- Road wheel of a toy crawler that climbs by rocking. The child sets how far the wheel stands off its axle: 0, 5.5 or 11 mm.
- Datum: the hub face of the sprocket or sleeve beside it; distances run outward (mm).
- Axle: 3 mm hexagon, 2.94 to 3.00 over flats, ending at 7.7. The wheel must stay on by itself, pull off by hand, and hold the hub beside it in place.
- The chain's outer side lies at −0.9.
- Tyre: rubber ring, free bore 48.8, 58 outside, 4 wide, its middle at 6.5.
- Free room outward: 24.
- Loads: 25 N on the tyre, 182 mN m.
- 80,000 a year.

Three offsets mean three hexagon sockets in a row, 5.5 mm apart, in bosses that merge. All bosses end at the datum, so the one in use holds the neighbour's hub, and the idle ones pass the chain by 0.9.

Each socket is 3.04 over flats and 7.7 deep. Four crush ribs, 0.6 across, reach 0.05 into a full-size bar and still bite 0.02 into the smallest. They hold the wheel along the axle, while the hexagon's shape carries the torque.

ABS, injection moulded, gives a little at the ribs and does not crack. The disc is 2 mm thick, with six spokes and ribs behind them to bear the tyre's load.

The tyre stretches by 2 % on to a seat of 49.9. Tabs 53 across hold it, in turn outside and inside, 4 mm apart. As no outer tab faces an inner one, the mould opens without slides. A three-winged spinner, 7.5 high, and an arrow mark the outer face.

The part in CadQuery (millimetres):

```python
"""Corner wheel."""

from math import cos, radians, sin, tan
import cadquery as cq

DRAFT, PIN_DRAFT = 1, 0.6
SLOPE = tan(radians(DRAFT))
RIB = 1.2
HEX_AF = 3
HEX_SOCKET, SOCKET_LAND = 3.04, 2.8  # a sliding fit: the hexagon carries the torque by its shape
GRIP_RIB, GRIP_BITE, GRIP_LENGTH = 0.6, 0.05, 4.5  # crush ribs in a wheel's socket, narrow and deep enough to grip any h11 bar
SHAFT_LENGTH = 96
CHAIN_Y = 34
HUB_SHORT = 6.3
RIM_D = 50
WHEEL_Y, WHEEL_DISC, RIM_WIDTH, RIM_WALL = 50, 2, 6.4, 1.8
TAB_D, TAB_THICK, OUTER_TAB_SWEEP, TAB_SWEEP = 53, 1.2, 12, 32
SPOKES, SPOKE_WIDTH, WINDOW_IN, WINDOW_OUT = 6, 7, 12, 21.6
SOCKET_STEP, SOCKET_BOSS = 5.5, 5.8
SOCKET_MOUTH = WHEEL_Y - CHAIN_Y - HUB_SHORT  # the boss reaches the sprocket's hub, and keeps it in the chain's plane
SPINNER_HEIGHT, SPINNER_R, SPINNER_RING, SPINNER_GAP = 7.5, 8.3, 5.4, 1.1
WHEEL_EDGE = 0.5


def polar(r, angle):
    return r * cos(radians(angle)), r * sin(radians(angle))


def spun(points, sweep=360):
    """A closed polygon of (radius, z) points, revolved about z from +x."""
    return cq.Workplane("XZ").polyline(points).close().revolve(sweep, (0, 0, 0), (0, 1, 0))


def add_around(body, part, count=SPOKES, start=0):
    """The body with equally spaced copies of a part about z."""
    for k in range(count):
        body = body.union(part.rotate((0, 0, 0), (0, 0, 1), start + k * 360 / count))
    return body


def web(points, thick):
    """A rib with its outline on the XZ plane: thick at its first point, and thinner by the draft away from there."""
    root = points[0][1]
    tip = max((p[1] for p in points), key=lambda v: abs(v - root))
    beyond = tip + (1 if tip > root else -1)
    thin = thick / 2 - abs(beyond - root) * SLOPE
    section = [(-thick / 2, root), (thick / 2, root), (thin, beyond), (-thin, beyond)]
    drafted = cq.Workplane("YZ").polyline(section).close().extrude(200, both=True)
    return cq.Workplane("XZ").polyline(points).close().extrude(thick, both=True).intersect(drafted)


def hexagon(across_flats, z=0):
    """A hexagon on a level plane, with a corner on +x."""
    return cq.Workplane("XY", origin=(0, 0, z)).polygon(6, across_flats / cos(radians(30)))


def hex_socket(mouth, end, turn=0, grips=False):
    """The room of a socket for the 3 mm hexagon shaft: a coned lead-in, a drafted throat and a straight land. One that grips has crush ribs on four flats, so that its boss gives by going oval."""
    r = HEX_SOCKET / 2
    throat = end - mouth - SOCKET_LAND
    wide = r + throat * tan(radians(PIN_DRAFT))
    room = hexagon(2 * wide, mouth).extrude(throat, taper=PIN_DRAFT)
    land = hexagon(HEX_SOCKET, end - SOCKET_LAND).extrude(SOCKET_LAND)
    room = room.union(land).rotate((0, 0, 0), (0, 0, 1), turn)
    room = room.union(spun([(0, mouth), (r + 0.5, mouth), (r - 0.1, mouth + 0.6), (0, mouth + 0.6)]))
    if grips:
        start = end - GRIP_LENGTH
        rib = spun([(0, end), (GRIP_RIB / 2, end), (GRIP_RIB / 2, start), (GRIP_RIB / 2 - 0.15, start - 0.5), (0, start - 0.5)])
        for flat in (30, 90, 210, 270):
            x, y = polar(HEX_AF / 2 - GRIP_BITE + GRIP_RIB / 2, turn + flat)
            room = room.cut(rib.translate((x, y, 0)))
    return room


def make_corner_wheel():
    """The outer face lies on z = 0; the sockets lie toward -x, and the arrow points the other way."""
    rim_in, seat = RIM_D / 2 - RIM_WALL, RIM_D / 2 - 0.05
    wheel = (
        cq.Workplane("XZ")
        .moveTo(0, 0)
        .lineTo(0, -WHEEL_DISC)
        .lineTo(rim_in - 0.2, -WHEEL_DISC)
        .lineTo(rim_in, -RIM_WIDTH)
        .lineTo(seat - (RIM_WIDTH - TAB_THICK) * SLOPE, -RIM_WIDTH)
        .lineTo(seat, -TAB_THICK)
        .lineTo(seat, -WHEEL_EDGE)
        .tangentArcPoint((seat - WHEEL_EDGE, 0), relative=False)
        .close()
        .revolve(360, (0, 0, 0), (0, 1, 0))
    )
    wheel = (
        wheel.edges()
        .filter(lambda e: e.geomType() == "CIRCLE" and abs(e.Center().z + WHEEL_DISC) < 0.01)
        .fillet(0.9)
    )

    spokes = hexagon(2 * WINDOW_IN).extrude(-WHEEL_DISC)
    bar = cq.Workplane("XY").rect(RIM_D, SPOKE_WIDTH).extrude(-WHEEL_DISC)
    for k in range(SPOKES // 2):
        spokes = spokes.union(bar.rotate((0, 0, 0), (0, 0, 1), k * 360 / SPOKES))
    windows = cq.Workplane("XY").circle(WINDOW_OUT).extrude(-WHEEL_DISC).cut(spokes).edges("|Z").fillet(0.7)
    wheel = wheel.cut(windows)
    # the windows' edges, without the rim's long circle
    wheel = wheel.faces(">Z").edges().filter(lambda e: e.Length() < RIM_D).fillet(WHEEL_EDGE)

    # tabs that hold the tyre, in turn outside and inside
    tab = (
        cq.Workplane("XZ")
        .moveTo(rim_in, 0)
        .lineTo(rim_in, -TAB_THICK)
        .lineTo(TAB_D / 2, -TAB_THICK)
        .lineTo(TAB_D / 2, -WHEEL_EDGE)
        .tangentArcPoint((TAB_D / 2 - WHEEL_EDGE, 0), relative=False)
        .close()
        .revolve(OUTER_TAB_SWEEP, (0, 0, 0), (0, 1, 0))
    )
    wheel = add_around(wheel, tab, start=-OUTER_TAB_SWEEP / 2)
    under = TAB_THICK - RIM_WIDTH
    # over an inner tab the seat's draft runs the other way
    tab = spun(
        [
            (rim_in + 0.5, -WHEEL_EDGE),
            (rim_in + 0.5, -RIM_WIDTH),
            (TAB_D / 2, -RIM_WIDTH),
            (TAB_D / 2, under),
            (seat + 0.15, under),
            (seat + 0.15 + under * SLOPE, -WHEEL_EDGE),
        ],
        TAB_SWEEP,
    )
    wheel = add_around(wheel, tab, start=180 / SPOKES - TAB_SWEEP / 2)

    # ribs and the three axle sockets
    rib = web([(0, -WHEEL_DISC), (WINDOW_OUT, -WHEEL_DISC), (WINDOW_OUT - 1, -WHEEL_DISC - 0.8), (2, -RIM_WIDTH), (0, -RIM_WIDTH)], 1.5)
    # the blend at a rib's root, and the pad at its end
    blend = cq.Workplane("YX", origin=(WINDOW_OUT / 2, 0, -WHEEL_DISC)).rect(2.6, WINDOW_OUT).extrude(0.6, taper=45)
    pad = cq.Workplane("YX", origin=(WINDOW_OUT - 0.4, 0, -WHEEL_DISC)).circle(1.4).extrude(1, taper=5)
    wheel = add_around(wheel, rib.union(blend).union(pad))
    sockets = [(-k * SOCKET_STEP, 0, 0) for k in range(3)]
    boss = (
        cq.Workplane("YX", origin=(0, 0, -WHEEL_DISC))
        .circle((SOCKET_BOSS + 0.2) / 2)
        .extrude(SOCKET_MOUTH - WHEEL_DISC, taper=DRAFT)
    )
    for at in sockets:
        wheel = wheel.union(boss.translate(at))
    room = hex_socket(-SOCKET_MOUTH, SHAFT_LENGTH / 2 - WHEEL_Y, 30, True)
    for at in sockets:
        wheel = wheel.cut(room.translate(at))

    # three-winged spinner, its rings and the arrow
    wheel = wheel.union(cq.Workplane("XY").circle(SPINNER_RING).circle(SPINNER_RING - RIB).extrude(2.8))
    band = spun([(SPINNER_R - 1.3, 0), (SPINNER_R - 0.3, 0), (SPINNER_R - 0.3, 0.8), (SPINNER_R - 1.3, 0.8)], 80)
    wheel = add_around(wheel, band, 3, 20)
    wing = web([(SPINNER_GAP, 0), (SPINNER_R, 0), (SPINNER_R - 0.2, 2.4), (2.8, SPINNER_HEIGHT), (SPINNER_GAP + 0.15, SPINNER_HEIGHT)], 1.5)
    wheel = add_around(wheel, wing, 3)
    wheel = wheel.union(cq.Workplane("XY").polyline([(14.5, -2.4), (20, 0), (14.5, 2.4)]).close().extrude(0.4))
    dots = cq.Workplane("XY").polarArray(WINDOW_OUT, 0, 360, SPOKES).circle(0.55).extrude(-0.5)
    return wheel.cut(dots)


result = make_corner_wheel()
```
